Needed: the left half of a walking toy's pelvis, 100,000 a year, in mm from the hip axis (y back, z up) and the middle plane (x = 0), where the right half meets it and two 4 × 50 steel pins cross both at y 0 and 15. The thigh, with a half-round top of about 22 radius, swings ±12° on bores of 8.2 at x 11.2 and 6.2 up to x 35.2, and its 4 mm peg at y −12.5, z 5 must stop it; a link's 5.2 eye turns at y 15, x 30 to 32.6, and an upright 4.4 rocker pin stands in the middle at z 12.5. Trunk ribs hold it at y −9.45 and 6.05, z 34 and 47, from x 22.6 outward, a 5.3 boss at x 19.5, z 33, bare from y −8.6 to −6.6; 20 N at the sole, 142 below, puts 123 N on the link and 3.5 N m on the waist. Through its wall go the rocker's 3.4 thick arm, at z 12.5, and the motor's lead with its 5.8 × 4.5 plug, at y 5.6, z −7.9. The rocker's centring spring, 6.6 across, seats at x 4.5, y 9; two 2.3 screws come from the right half, one more with an 8 mm washer keeps the thigh on at x 35.4, and a 27 mm speaker, centred at z 35, reaches back to y −16.7.

All pivots but the rocker's run along x, so I split the block at the middle plane and mould this half in ABS along x. A round hollow of 23.2 mm radius takes the thigh's top. From its wall stand a stepped trunnion, 8 and 6 mm across, and a post with a 5 mm end for the link. Both are hollow for the steel pins, which carry most of the bending; past the pin's end the post sees about 30 MPa at 123 N.

A slot in the wall lets the thigh's peg through and stops it near 12°. Two ribs carry half of the rocker's bearings.

The waist moment leaves through one upright tongue between the trunk's ribs. It is about 15 mm wide, thicker than the 1.6 mm shell, with 5 mm radii at its root and two gussets below. Its middle is cored out, and a fork round the trunk's boss keeps it from pulling down.

CAD program (build123d, mm):

```python
"""Pelvis left. Here z runs from the floor, so the hip axis lies at z = HIP_Z, 141.7; x and y are as in the brief."""

from bisect import bisect
from functools import cache
from itertools import accumulate
from math import acos, atan2, cos, degrees, hypot, pi, radians, sin, sqrt, tan
from build123d import *

WALL = 1.6
DRAFT, PIN_DRAFT = tan(radians(1.2)), tan(radians(0.65))
PIVOT_PLAY = 0.2
BIG, SMALL = 2.6, 2.3            # thread-forming screws
PILOT, PILOT_DEPTH = {BIG: 2.05, SMALL: 1.8}, 11
SCREW_FLOOR = 1.6
SPIGOT = 1.2
RIGHT = (-1, 0, 0)
UP = (0, 0, 1)
KNEE_Z = 90
THIGH = 52
STRIDE, SWING = 6, 12            # the left thigh stands 6 degrees forward; each swings 12 either way
HIP_Z = KNEE_Z + THIGH * cos(radians(STRIDE))
BAR_OFFSET = 15
BAR_X = 30
BAR_PIN = 5
HIP_WALL, HIP_END, HIP_PIN = 11, 35.4, (8, 6)
DOWEL, DOWEL_BORE = (4, 50), 4.46                                     # through trunnions and posts, to carry their bending
ROD_PEG, ROD_PEG_D = (-12.5, 5), 4
ROCKER_UP = 12.5
ROCKER_PIN = 4.4
ROCKER_THICK = 3.4
ROCKER_RIBS, ROCKER_WINDOW = (3.55, 5.55), 5.1                        # its bearings, above and below it; half the way through the pelvis wall
HIP_WIRES, PLUG_WINDOW = (5.6, -7.9), (6.8, 5.2)                      # passes a JST PHR-2 plug, 5.8 x 4.5
PELVIS_ROWS = [(128, -15, 15, -20, 21, 3.2), (142, -19.5, 19.5, -21, 21, 3.2), (154, -24.5, 24.5, -21.2, 19.4, 2.7), (164, -26.6, 26.6, -21.6, 18.6, 2.6),
               (190, -27.6, 27.6, -22, 18.6, 2.6)]
PELVIS_ENDS, PELVIS_TOP, SCOOP_R = ((14.5, 0.15, 0.85), None), 170, 23.2
WAIST_TONGUE = (-9.45, 6.05)
TONGUE_X, TONGUE_ROOT = 23.7, 5                                       # each tongue's inner face, and the radius at its root
TONGUE_HOLLOW = (-6.4, 3.6, 178, 1.8)                                 # cores it out between its edges: y, y, from z, depth
TONGUE_GUSSETS, TONGUE_GUSSET = (-9.3, 6.7), (1.8, 14)                # under its edges, on the scoop's roof: y; thickness, x of the free end
PELVIS_SCREWS = [(-2.6, -6, HIP_Z - 7.2), (4, 12.6, 165.9)]
CENTRING_X = 4.5
CENTRING_Y = 9
TORSO_SCREWS, WAIST_FIN = [(19.5, -5.4, 175), (28.7, -9, 201.5), (28, -9, 236.5)], 2


def blend(rows, z):
    """The sizes at height z, on a curve that passes through the rows and never overshoots them; it runs straight on past the last."""
    rates = [[(v - u) / (b[0] - a[0]) for u, v in zip(a, b)] for a, b in zip(rows, rows[1:])]
    slopes = [rates[0], *([2 * p * q / (p + q) if p * q > 0 else 0 for p, q in zip(a, b)] for a, b in zip(rates, rates[1:])), rates[-1]]
    if not rows[0][0] <= z <= rows[-1][0]:
        end = 0 if z < rows[0][0] else -1
        return [v + rate * (z - rows[end][0]) for v, rate in zip(rows[end], slopes[end])]
    k = min(max(bisect([r[0] for r in rows], z) - 1, 0), len(rows) - 2)
    h = rows[k + 1][0] - rows[k][0]
    t = (z - rows[k][0]) / h
    return [(1 + 2 * t) * (1 - t) ** 2 * a + t * (1 - t) ** 2 * h * p + t * t * (3 - 2 * t) * b + t * t * (t - 1) * h * q
            for a, b, p, q in zip(rows[k], rows[k + 1], slopes[k], slopes[k + 1])]


def stations(rows, wall, ends, count):
    """Sections at even steps, set in by wall. An end is None (open), or (depth, share across x, share across y) by which it rounds off."""
    def section(share, inset):
        low, high = (z + way * (inset if end else -2 * (inset > 0) - inset) for z, way, end in zip((rows[0][0], rows[-1][0]), (1, -1), ends))
        z = low + (high - low) * (1 - cos(share * pi)) / 2
        size, below, above = blend(rows, z), blend(rows, z - 1.5), blend(rows, z + 1.5)
        for k in range(1, 5):
            size[k] += inset * hypot(1, (above[k] - below[k]) / 3) * (1 if k % 2 else -1)
        for end, left in zip(ends, (z - low, high - z)):
            if end and left < end[0] - inset:
                drop = 1 - sqrt(1 - (0.99 * (1 - left / (end[0] - inset))) ** 2)
                for k, part in ((1, end[1]), (3, end[2])):
                    step = (size[k + 1] - size[k]) / 2 * part * drop
                    size[k], size[k + 1] = size[k] + step, size[k + 1] - step
        return size

    fine = [section(i / 400, wall) for i in range(401)]
    run = [0, *accumulate(hypot(b[0] - a[0], max(abs(v - u) for u, v in zip(a[1:5], b[1:5]))) for a, b in zip(fine, fine[1:]))]
    return [fine[min(bisect(run, run[-1] * i / (count - 1) - 1e-9), 400)] for i in range(count)]


def seam_plane(pull, side, seam=(0, 0), past=0):
    """The parting of two half shells, facing the half on that side. seam: where it lies at z = 0, and its slope."""
    at = seam[0] - side * past
    return Plane((at, 0, 0), z_dir=(side, 0, -side * seam[1])) if pull == "x" else Plane((0, at, 0), z_dir=(0, side, -side * seam[1]))


def skin(rows, pull, side, wall=0, ends=(None, None), seam=(0, 0), count=16):
    """Half of a smooth body through rows (z, x0, x1, y0, y1, fullness), with draft along pull ("x" or "y").
    With wall it is the room inside, which reaches past the parting and past an open end."""
    tilts, wires = (1 if ends[0] else -1, -1 if ends[1] else 1), []
    for z, x0, x1, y0, y1, fullness in stations(rows, wall, ends, count):
        u0, u1, crown = (y0, y1, x1 if side > 0 else x0) if pull == "x" else (x0, x1, y1 if side > 0 else y0)
        base = seam[0] + seam[1] * z - side * 1.2
        tilt = tilts[0] + (tilts[1] - tilts[0]) * (z - rows[0][0]) / (rows[-1][0] - rows[0][0])
        corner = 2 ** (-1 / fullness)
        p = 2 * corner - 1.15
        q = (4 * corner - 1 - p) / 2
        poles = []
        for across, up in ((1, 0), (1, p), (q, q), (p, 1), (-p, 1), (-q, q), (-1, p), (-1, 0)):
            lean = DRAFT * abs(crown - base) * up
            u = (u0 + u1) / 2 + across * max((u1 - u0) / 2 - lean, 0.3)
            v, w = base + (crown - base) * up, z + lean * tilt
            poles.append((v, u, w) if pull == "x" else (u, v, w))
        arch = Edge.make_bspline(poles, [0, 0, 0, 0, 1, 2, 2, 3, 4, 4, 4, 4], 3)
        wires.append(Wire([arch, Edge.make_line(poles[-1], poles[0])]))
    return Solid.make_loft(wires).split(seam_plane(pull, side, seam, 0.6 * (wall > 0)))


def polygon(corners):
    """A closed outline through corners (u, v) or (u, v, radius)."""
    runs = []
    for a, b, c in zip(corners[-1:] + corners[:-1], corners, corners[1:] + corners[:1]):
        at = Vector(b[:2])
        u, v = (Vector(a[:2]) - at).normalized(), (Vector(c[:2]) - at).normalized()
        half = acos(max(-1, min(1, u.dot(v)))) / 2
        runs.append((at + u * (b[2] / tan(half)), at + (u + v).normalized() * (b[2] / sin(half) - b[2]), at + v * (b[2] / tan(half))) if len(b) > 2 else (at,))
    edges = []
    for run, following in zip(runs, runs[1:] + runs[:1]):
        edges += [Edge.make_three_point_arc(*run)] if len(run) > 1 else []
        edges.append(Edge.make_line(run[-1], following[0]))
    return Wire(edges)


def inset(corners, by):
    """The same corners, set in all round."""
    by *= 1 if sum(a[0] * b[1] - a[1] * b[0] for a, b in zip(corners, corners[1:] + corners[:1])) > 0 else -1
    moved = []
    for a, b, c in zip(corners[-1:] + corners[:-1], corners, corners[1:] + corners[:1]):
        u, v = (Vector(b[:2]) - Vector(a[:2])).normalized(), (Vector(c[:2]) - Vector(b[:2])).normalized()
        shift = Vector(-u.Y - v.Y, u.X + v.X) * (by / (1 + u.dot(v)))
        moved.append((b[0] + shift.X, b[1] + shift.Y, *(max(r - by * (1 if u.cross(v).Z > 0 else -1), 0.3) for r in b[2:])))
    return moved


def rectangle(u0, u1, v0, v1, *radius):
    return [(u0, v0, *radius), (u1, v0, *radius), (u1, v1, *radius), (u0, v1, *radius)]


def centred(at, size, *radius):
    return rectangle(at[0] - size[0] / 2, at[0] + size[0] / 2, at[1] - size[1] / 2, at[1] + size[1] / 2, *radius)


def obround(a, b, width):
    along = (Vector(b) - Vector(a)).normalized() * (width / 2)
    across = Vector(-along.Y, along.X)
    return [(c.X, c.Y, width / 2 - 0.1) for c in (Vector(a) - along - across, Vector(b) + along - across, Vector(b) + along + across, Vector(a) - along + across)]


def polar(radius, angle):
    return radius * cos(radians(angle)), radius * sin(radians(angle))


def swung(point, angle):
    """A point (y, z) of a limb that is swung forward by angle."""
    return polar(hypot(*point), degrees(atan2(point[1], point[0])) - angle)


def at_x(x):
    """The plane (y, z) at x; heights run along +x."""
    return Plane.YZ.offset(x)


def pad(plane, outline, height, draft=0.7):
    """An outline raised from a plane, its sides leaning in by draft degrees (out, if negative)."""
    if not draft:
        return Solid.extrude(plane * Face(polygon(outline)), plane.z_dir * height)
    return Solid.make_loft([plane * polygon(outline), plane.offset(height) * polygon(inset(outline, abs(height) * tan(radians(draft))))], True)


def rib(plane, outline, height):
    """A rib, from its free edge to its thicker root."""
    return pad(plane, outline, height, -0.6)


def block(x0, x1, y0, y1, z0, z1):
    return Solid.make_box(abs(x1 - x0), abs(y1 - y0), abs(z1 - z0), Plane((min(x0, x1), min(y0, y1), min(z0, z1))))


def rod(start, end, d, d_end=None):
    """A cylinder or cone between two points."""
    axis = Vector(end) - Vector(start)
    at = Plane(Vector(start), z_dir=axis)
    return Solid.make_cylinder(d / 2, axis.length, at) if d_end in (None, d) else Solid.make_cone(d / 2, d_end / 2, axis.length, at)


def cone(start, end, d, grows=1):
    """A drafted pin or core that is d across at its start, and grows (or, with -1, narrows) toward its end."""
    return rod(start, end, d, d + grows * 2 * PIN_DRAFT * (Vector(end) - Vector(start)).length)


def turned(profile, start=(0, 0, 0), way=UP, seam=None):
    """A profile of (radius, height) revolved about the axis that leaves start along way; seam: the side on which it closes."""
    return Solid.revolve(Plane.XZ * Face(polygon(profile)), 360, Axis.Z).moved(Location(Plane(Vector(start), x_dir=seam, z_dir=Vector(way))))


def socket(mouth, way, d, outside, length, depth=PILOT_DEPTH):
    """A tube that opens along way, with a lead-in, a drafted bore of d and a root that lies length behind its mouth."""
    r, hole, depth = outside / 2, d / 2, min(depth, length - 0.5)
    return turned([(0, -depth), (hole - depth * PIN_DRAFT, -depth), (hole, -0.3), (hole + 0.25, 0), (r - 0.2, 0), (r, -0.3), (r + length * PIN_DRAFT, -length), (0, -length)], mouth, way)


def boss(at, way, d, length, depth=PILOT_DEPTH):
    """A screw boss whose tip is at `at` and looks along way."""
    return socket(at, way, PILOT[d], 2 * d + 0.1, length, depth)


def well(at, way, d, length, spigot=SPIGOT):
    """The tube that meets a boss's tip at `at`, and takes the screw's head."""
    return cone(Vector(at) - Vector(way) * spigot, Vector(at) + Vector(way) * length, 2 * d + 2.3)


def well_bore(at, way, d, length, spigot=SPIGOT):
    """Socket, screw hole and head room of that tube."""
    r, hole = d + 0.15, d / 2 + 0.15
    return turned([(0, -spigot - 0.1), (r + 0.2, -spigot - 0.1), (r, -spigot + 0.3), (r, 0), (hole, 0), (hole, SCREW_FLOOR), (d + 0.05, SCREW_FLOOR),
                   (d + 0.05 + length * PIN_DRAFT, length), (0, length)], at, way)


def half_shell(outside, room, fittings, seam):
    """A half shell with its bosses and ribs, which grow out of the wall and may reach past the parting."""
    with BuildPart() as shell:
        add(outside)
        with BuildPart(mode=Mode.SUBTRACT):
            add(room)
            add(fittings, mode=Mode.SUBTRACT)
        proud = [f for f in fittings if min(seam.to_local_coords(Vector(v)).Z for v in f.vertices()) < -0.3]
        if proud:
            add([end for f in proud for end in (f & seam * block(-400, 400, -400, 400, -50, 0)).solids()])
    return shell.part


def hip_slot(centre, width, angle, x, height):
    """The way that a pin at centre takes round the hip axis."""
    return pad(at_x(x), obround(swung(centre, angle), swung(centre, -angle), width), height)


def scoop(side, wall=0):
    """The hollow in which the thigh swings."""
    return rod((side * (HIP_WALL - wall), 0, HIP_Z), (side * 40, 0, HIP_Z), 2 * (SCOOP_R + wall), 2 * (SCOOP_R + wall) + 1.4)


def pelvis_body(side, wall=0):
    return skin(PELVIS_ROWS, "x", side, wall, PELVIS_ENDS, count=18) - scoop(side, wall)


def pelvis_mouth(side):
    """What is cut from the top, for the speaker and the torso's bosses; a tongue stays at the side."""
    front, back = WAIST_TONGUE[0] + 0.45, WAIST_TONGUE[1] - 0.45
    cuts = [(-40, 40, PELVIS_TOP, 205, TONGUE_X + 1), (-40, -15, 160, 175, 12), (-40, -15, 164.5, 175, 17.4), (-36, front, PELVIS_TOP, 200, TONGUE_ROOT, 32),
            (back, 36, PELVIS_TOP, 200, TONGUE_ROOT, 32), (*TONGUE_HOLLOW[:3], 200, 2, TONGUE_X + TONGUE_HOLLOW[3] + 1)]
    return [pad(at_x(-side), rectangle(*window), side * reach) for *window, reach in cuts]


def pelvis_half(side):
    way, z = (side, 0, 0), HIP_Z + ROCKER_UP
    hip, post = [d / 2 for d in HIP_PIN], BAR_PIN / 2
    fittings = [rib(at_x(0), rectangle(-5, CENTRING_Y + 3.6, z + up * ROCKER_RIBS[0], z + up * ROCKER_RIBS[1]), side * 12) for up in (1, -1)]
    fittings += [rib(at_x(side * CENTRING_X), rectangle(CENTRING_Y - 2.6, CENTRING_Y + 2.6, z + up * (ROCKER_THICK / 2 + 0.25), z + up * (ROCKER_RIBS[0] + 0.5)), side * 7)
                 for up in (1, -1)]    # the centring spring's seats, between which the rocker's tail swings
    fittings += [boss(at, RIGHT, SMALL, 24) if side > 0 else well(at, RIGHT, SMALL, 32) for at in PELVIS_SCREWS]
    fittings.append(block(side * TONGUE_X, side * 40, -30, 30, HIP_Z, 200))    # the tongue's thicker wall, which carries the legs' bending into the torso
    fittings += [rib(at_x(side * TONGUE_GUSSET[1]), centred((y, PELVIS_TOP), (TONGUE_GUSSET[0], 20)), side * 12) for y in TONGUE_GUSSETS]
    length, reach = HIP_END - HIP_WALL, BAR_X - HIP_WALL - 0.15
    trunnion = [(0, -1), (hip[0] + 0.05, -1), (hip[0] - 0.15, 15), (hip[1] + 0.7, 16), (hip[1] + 0.6, length - 3.2), (hip[1] + 0.02, length - 3.2),
                (hip[1] - 0.02, length - 0.3), (hip[1] - 0.3, length), (0, length)]
    bar_post = [(0, -1), (3.5, -1), (3.25, reach), (post + 0.02, reach), (post - 0.02, reach + 2.6), (post - 0.3, reach + 2.9), (0, reach + 2.9)]
    with BuildPart() as half:
        add(half_shell(pelvis_body(side), pelvis_body(side, WALL), fittings, seam_plane("x", side)))
        add(pelvis_mouth(side), mode=Mode.SUBTRACT)
        add(waist_fin(side))
        add([turned(trunnion, (side * HIP_WALL, 0, HIP_Z), way), turned(bar_post, (side * HIP_WALL, BAR_OFFSET, HIP_Z), way)])
        add([cone((side * 9, y, HIP_Z), (side * (DOWEL[1] / 2 + 0.6), y, HIP_Z), DOWEL_BORE, -1) for y in (0, BAR_OFFSET)], mode=Mode.SUBTRACT)
        add([cone((side * DOWEL[1] / 2, y, HIP_Z), (side * x, y, HIP_Z), d, -1) for y, x, d in ((0, HIP_END + 0.1, PILOT[SMALL] + 0.1), (BAR_OFFSET, BAR_X - 1.6, 3))], mode=Mode.SUBTRACT)
        add(Pos(0, 0, HIP_Z) * hip_slot(ROD_PEG, ROD_PEG_D + 1, SWING - 2, side * 8, side * 4), mode=Mode.SUBTRACT)
        add(pad(at_x(side * 9), rectangle(-ROCKER_WINDOW, ROCKER_WINDOW, z - 2.5, z + 2.5), side * 3), mode=Mode.SUBTRACT)
        add(Pos(0, 0, HIP_Z) * pad(at_x(side * 8.5), centred(HIP_WIRES, PLUG_WINDOW, 0.8), side * 3.5, 0), mode=Mode.SUBTRACT)
        add(rod((0, 0, z - 6), (0, 0, z + 6), ROCKER_PIN + PIVOT_PLAY), mode=Mode.SUBTRACT)
        if side < 0:
            add([well_bore(at, RIGHT, SMALL, 32) for at in PELVIS_SCREWS], mode=Mode.SUBTRACT)
    return half.part


def waist_fin(side):
    """The forked fin that is shut in round the torso's lowest screw boss."""
    x, y, z = TORSO_SCREWS[0]
    back = y - SPIGOT
    fin = rib(at_x(side * (x - 2.5)), rectangle(back - WAIST_FIN + 0.07, back - 0.07, z - 6.5, z + 6.5), side * 7.4)
    return fin - rod((side * x, y, z), (side * x, y - 6, z), 2 * BIG + 0.4) - pad(at_x(side * (x - 4)), rectangle(y - 6, y, z - BIG - 0.26, z + BIG + 0.26), side * 4)


@cache
def make_pelvis_left():
    return pelvis_half(1)


result = make_pelvis_left()
```
